This part carries the rubber text of a self-inking dater and turns over with it between pad and paper. The axle is the datum: x runs along it, y across, z toward the printing face.

- Text plate: 60 x 40 x 2.3 on 0.1 film, face at z 9.5. It prints with up to 80 N, and its middle must print too.
- Date bands show through a central window of 25.8 x 10.4.
- Axle: 4 mm steel. Fixed cam plates begin at x ±34.6.
- Two grooved pins, 2.5 x 14, end at x ±36.8. They stand 7 from the axle, 20 degrees off straight behind it: the right one to the front, the left one to the rear.
- The date unit behind is 33.4 wide. Four 2.2 x 13 screws hold it at x ±19.1, y ±6.2, heads at z -8.4; springs round them end at z -1.9.
- Rails stand at y ±27.
- 100,000 a year.

The face must stay flat while the load enters only at the axle. I mould the holder in ABS: a 63 x 43 mm plate, 2.2 mm thick, between two cored cheeks.

Two ribs, 1.6 x 6.8 mm, run behind the plate from cheek to cheek. Half the load, 40 N, acts 15 mm from the middle and is carried at 23.5 mm: 340 N·mm. The ribs alone would see 340 / 24.7 = 14 MPa. I expect the face to bow less than 0.1 mm, to be tested.

Each hub bears on the axle only over its inner 4 mm and is relieved beyond, which brings the load in close to the cheek. The pressure is 40 / (4 x 4) = 2.5 MPa.

The pins' holes go right through, so that a pin can be driven out. The screws' holes are blind and end 1.3 mm under the plate's face, which stays whole for the adhesive. The hubs clear the cam plates by 0.2 mm.

The part in FreeCAD (millimetres):

```python
"""Die holder."""

from math import cos, radians, sin, tan
import FreeCAD as App
import Part
from FreeCAD import Vector

DRAFT = 0.6
PLAY = 0.2
CUT_R = 1
TEXT_T = 2.3
FILM = 0.1  # the adhesive film under the text plate
FACE_Z = 9.5
PLATE_X = (34.6, 38.1)
PILOT_HOLE = 0.8
AXLE_D = 4
HUB_PLAY = 0.15
PIN_D = 2.5
PIN_GRIP = 0.02
CAM_R, PIN_ANGLE = 7, 20  # one pin stands before the plumb line, the other behind it
PIN_Y, PIN_Z = -CAM_R * sin(radians(PIN_ANGLE)), -CAM_R * cos(radians(PIN_ANGLE))
HOLDER_X, HOLDER_Y, HOLDER_Z, HOLDER_WALL, HUB_X = 31.5, 21.5, FACE_Z - TEXT_T - FILM, 2.2, PLATE_X[0] - PLAY
CHEEK_X, CHEEK_WAIST, CHEEK_TIP, CHEEK_RIBS, RIB_T = 21.5, (17.3, -7), (5, -24.5), (0, -7, -16), 1.2
BEAM_Y, HUB_LAND = (10, 11.6), 4  # ribs behind the die face; the length of a hub that bears on the axle
DATE_WINDOW_X = 12.9
DATE_Y = 5.2
BOSS_X = 19.1
BOSS_Y = 6.2
BOSS_R = 2.25
BOSS_Z = -1.9
SMALL_SCREW_D = 2.2

X, Y, Z = Vector(1, 0, 0), Vector(0, 1, 0), Vector(0, 0, 1)


def lean(depth):
    return depth * tan(radians(DRAFT))


def across(points):
    """A prism over the full width of the holder, from its outline in x and z."""
    outline = [Vector(x, -HOLDER_Y, z) for x, z in points]
    return Part.Face(Part.makePolygon(outline + outline[:1])).extrude(Vector(0, 2 * HOLDER_Y, 0))


def drafted_box(base, direction, width, length, depth, drafted=(1, 1)):
    """A box that narrows from the centre of its base along direction; drafted tells which sides lean."""
    w, l = width / 2, length / 2
    w2, l2 = w - drafted[0] * lean(depth), l - drafted[1] * lean(depth)
    box = Part.makeWedge(-w, 0, -l, -l2, -w2, w, depth, l, l2, w2)
    box.Placement = App.Placement(base, App.Rotation(Y, direction))
    return box


def drafted_pin(base, direction, radius, depth):
    return Part.makeCone(radius, radius - lean(depth), depth, base, direction)


def cheek_arc(sign=1):
    return Part.Arc(
        Vector(0, sign * CHEEK_TIP[0], CHEEK_TIP[1]),
        Vector(0, sign * CHEEK_WAIST[0], CHEEK_WAIST[1]),
        Vector(0, sign * HOLDER_Y, HOLDER_Z),
    ).toShape()


def cheek_block():
    top = Part.LineSegment(Vector(0, HOLDER_Y, HOLDER_Z), Vector(0, -HOLDER_Y, HOLDER_Z)).toShape()
    tip = Part.LineSegment(Vector(0, -CHEEK_TIP[0], CHEEK_TIP[1]), Vector(0, *CHEEK_TIP)).toShape()
    outline = Part.Wire([cheek_arc(), top, cheek_arc(-1), tip])
    return Part.Face(outline).extrude(Vector(HOLDER_X, 0, 0))


def cheek_hollow():
    """The drafted hollow of a cheek: flat above and below, conical at the two curved walls."""
    floor = CHEEK_X + HOLDER_WALL
    depth = HOLDER_X - floor
    bottom, top = CHEEK_TIP[1] + HOLDER_WALL, HOLDER_Z - HOLDER_WALL
    hollow = across(
        [(floor, bottom + lean(depth)), (HOLDER_X, bottom), (HOLDER_X, top), (floor, top - lean(depth))]
    )
    circle = cheek_arc().Curve
    center, radius = circle.Center, circle.Radius - HOLDER_WALL
    for y in (center.y, -center.y):
        cone = Part.makeCone(radius - lean(depth), radius, depth, Vector(floor, y, center.z), X)
        hollow = hollow.common(cone)
    # ribs in the cheek
    for z in CHEEK_RIBS:
        hollow = hollow.cut(drafted_box(Vector(floor, 0, z), X, 2 * HOLDER_Y, RIB_T, depth - 1))
    return hollow


def screw_boss(x, y, top, width, length, depth, radius):
    """A drafted boss with round corners that hangs down from top."""
    base = Vector(x, y, top)
    parts = [
        drafted_box(base, -Z, width - 2 * radius, length, depth, (0, 1)),
        drafted_box(base, -Z, width, length - 2 * radius, depth, (1, 0)),
    ]
    dx, dy = width / 2 - radius, length / 2 - radius
    for i, (u, v) in enumerate(((1, 1), (-1, 1), (-1, -1), (1, -1))):
        corner = Vector(x + u * dx, y + v * dy, top - depth)
        cone = Part.makeCone(radius - lean(depth), radius, depth, corner, Z, 90)
        parts.append(cone.rotated(corner, Z, 90 * i))
    return parts[0].multiFuse(parts[1:]).removeSplitter()


def make_die_holder():
    under = HOLDER_Z - HOLDER_WALL
    half = cheek_block().cut(cheek_hollow())

    arch = across([
        (CHEEK_X + lean(30), -30),
        (CHEEK_X, 0),
        (-CHEEK_X, 0),
        (-CHEEK_X - lean(30), -30),
    ])
    corners = [e for e in arch.Edges if abs(e.CenterOfMass.z) < 0.01 and abs(e.CenterOfMass.y) < 0.01]
    half = half.cut(arch.makeFillet(5, corners))
    half = half.cut(
        drafted_box(Vector(0, 0, -30), Z, 2 * (CHEEK_X + lean(30)), 2 * (HOLDER_Y - 2.6), under + 30)
    )
    half = half.cut(
        across([(CHEEK_X, CHEEK_TIP[1] + 1.6), (CHEEK_X, CHEEK_TIP[1]), (CHEEK_X + 5, CHEEK_TIP[1])])
    )

    # hub and the boss of a cam pin, whose hole goes through so that it can be driven out
    root = CHEEK_X + 1
    half = half.fuse(drafted_pin(Vector(root, 0, 0), X, (AXLE_D + 3.6) / 2, HUB_X - root))
    half = half.fuse(drafted_pin(Vector(root, PIN_Y, PIN_Z), X, (PIN_D + 3.3) / 2, HUB_X - root))
    web = drafted_box(
        Vector(root, 0, -CAM_R / 2), X, 4 * cos(radians(PIN_ANGLE)), CAM_R, HOLDER_X - root
    )
    half = half.fuse(web.rotated(Vector(0, 0, 0), X, -PIN_ANGLE))
    length = HUB_X - CHEEK_X + 1
    half = half.cut(Part.makeCylinder((AXLE_D + HUB_PLAY) / 2, length, Vector(CHEEK_X - 1, 0, 0), X))
    half = half.cut(Part.makeCylinder((PIN_D - PIN_GRIP) / 2, length, Vector(CHEEK_X - 1, PIN_Y, PIN_Z), X))

    # the hub is relieved toward its outer end, and a rib runs from cheek to cheek, so that the middle of the die prints too
    half = half.cut(
        Part.makeCylinder(AXLE_D / 2 + PLAY, HUB_X - CHEEK_X - HUB_LAND, Vector(CHEEK_X + HUB_LAND, 0, 0), X)
    )
    half = half.fuse(
        drafted_box(
            Vector(0, sum(BEAM_Y) / 2, under), -Z, 2 * (CHEEK_X + 1), BEAM_Y[1] - BEAM_Y[0], under - BOSS_Z
        )
    )

    # bosses for the band unit's screws, with blind holes that leave the die face whole, and the date window
    boss_x0, boss_x1 = BOSS_X - BOSS_R, CHEEK_X + HOLDER_WALL
    for y in (-BOSS_Y, BOSS_Y):
        half = half.fuse(
            screw_boss((boss_x0 + boss_x1) / 2, y, under, boss_x1 - boss_x0, 2 * BOSS_R, under - BOSS_Z, 2)
        )
        half = half.cut(
            drafted_pin(Vector(BOSS_X, y, BOSS_Z), Z, PILOT_HOLE * SMALL_SCREW_D / 2, HOLDER_Z - 1.3 - BOSS_Z)
        )
    window = Part.makeBox(
        2 * DATE_WINDOW_X, 2 * DATE_Y, HOLDER_WALL, Vector(-DATE_WINDOW_X, -DATE_Y, under)
    )
    uprights = [e for e in window.Edges if abs(e.CenterOfMass.z - under - HOLDER_WALL / 2) < 0.01]
    half = half.cut(window.makeFillet(CUT_R, uprights))
    return half.fuse(half.rotated(Vector(0, 0, 0), Z, 180)).removeSplitter()


result = make_die_holder()
Part.show(result)
```
